Every few days the owner of a wood stove rakes cold ash through a hole in the hearth, pulls out the drawer below and carries it outside.

Datum: tray floor z = 0, stove's front face y = 0, centreline x = 0.

- Tray: 472.2 mm between walls; a fixed ceiling at z = 69 reaches forward to y = 38.
- Back stop: y = 428.
- The tray's floor ends at y = 83, so a hand can reach up in front of it.
- Ash falls from a 70 mm bore at x = 0, y = 204.
- At least 8 litres, and no fine ash may leak.
- It slides right out and is carried by hand. Embers may land in it.
- No part may stand out past the stove's face.

We need 1,000 a year.

Eight litres under a low ceiling calls for a wide, shallow pan. At 469 × 332 × 67 mm outside it holds 10.1 litres to the brim. That leaves 1.6 mm a side in the tray and 2 mm overhead, and the chute drops well inside the pan. At each end of the pull the front wall is 5 mm lower for a width of 6 mm, so the pan takes 9.3 litres before ash can run out there. Ash heaps up under the chute: at a slope of 40° it blocks the bore after about 1.4 litres. Levelled, that ash leaves room for only about 1 litre more before the bore is blocked again, so to reach eight litres the owner must draw the drawer out each time and push the ash to the back and sides.

It is 1.21 mm DC01 sheet, laser-cut and folded. The corners are welded shut, because fine ash would run out of an open fold.

The pull is folded from the front wall, so nothing is screwed on. It reaches 55 mm forward, to y = 41, still behind the stove's face. Its top is level with the pan's rim, and its front turns down 22 mm to make a lip for the fingers. The lip's edge is turned in by 11 mm, which puts a fold at the bottom of the lip but points the cut edge at the fingers that hook in behind it. Before the drawer is made, this return must be folded on until it lies flat against the inside of the lip, and the blank must be deburred. At 457 mm wide it can be gripped with one hand or two.

CAD program (CadQuery, mm):

```python
"""Ash drawer. The origin is the middle of the pan's underside, 262 mm behind the stove's front face."""

import cadquery as cq

GA18 = 1.21
DRAWER_W, DRAWER_L, DRAWER_H, PULL = 469, 332, 67, 54


def channel(t, length, width, depth):
    """Sheet t thick on z = 0, folded up at both ends of its length to an inside radius of t."""
    inside = (
        cq.Workplane(origin=(0, 0, t))
        .box(length - 2 * t, width, depth, centered=(True, True, False))
        .edges("|Y and <Z")
        .fillet(t)
    )
    return (
        cq.Workplane()
        .box(length, width, depth, centered=(True, True, False))
        .edges("|Y and <Z")
        .fillet(2 * t)
        .cut(inside)
    )


def pan(t, length, width, depth):
    """A tray on z = 0 with four flanges, relieved and closed at the corners."""
    relief = 2 * t + 0.5
    ends = channel(t, length, width - 2 * relief, depth)
    sides = channel(t, width, length - 2 * relief, depth).rotate((0, 0, 0), (0, 0, 1), 90)
    walls = cq.Workplane(origin=(0, 0, 2 * t + 1))
    height = depth - 2 * t - 1
    end_walls = walls.rarray(length - t, 1, 2, 1).rect(t, width - 2 * t - 1).extrude(height)
    side_walls = walls.rarray(1, width - t, 1, 2).rect(length, t).extrude(height)
    return ends.union(sides).union(end_walls).union(side_walls)


y, top = -DRAWER_L / 2, DRAWER_H - GA18

drawer = pan(GA18, DRAWER_W, DRAWER_L, DRAWER_H)  # its corners are welded shut
drawer = drawer.cut(
    cq.Workplane(origin=(0, y, top - 4)).box(DRAWER_W, GA18, 4 + GA18, centered=(True, False, False))
)

# pull, its edge turned in
pull_w = DRAWER_W - 12
hollow = (
    cq.Workplane(origin=(0, y - PULL, top - 20))
    .box(pull_w, PULL, 20, centered=(True, False, False))
    .edges("|X and (<Y or >Z)")
    .fillet(GA18)
)
opening = cq.Workplane(origin=(0, y - PULL + 10, top - 20 - GA18)).box(
    pull_w, PULL - 10 + GA18, GA18, centered=(True, False, False)
)
pull = (
    cq.Workplane(origin=(0, y - PULL - GA18, top - 20 - GA18))
    .box(pull_w, PULL + 2 * GA18, 20 + 2 * GA18, centered=(True, False, False))
    .edges("|X and (<Y or >Z)")
    .fillet(2 * GA18)
    .cut(hollow)
    .cut(opening)
)

result = drawer.union(pull)
```
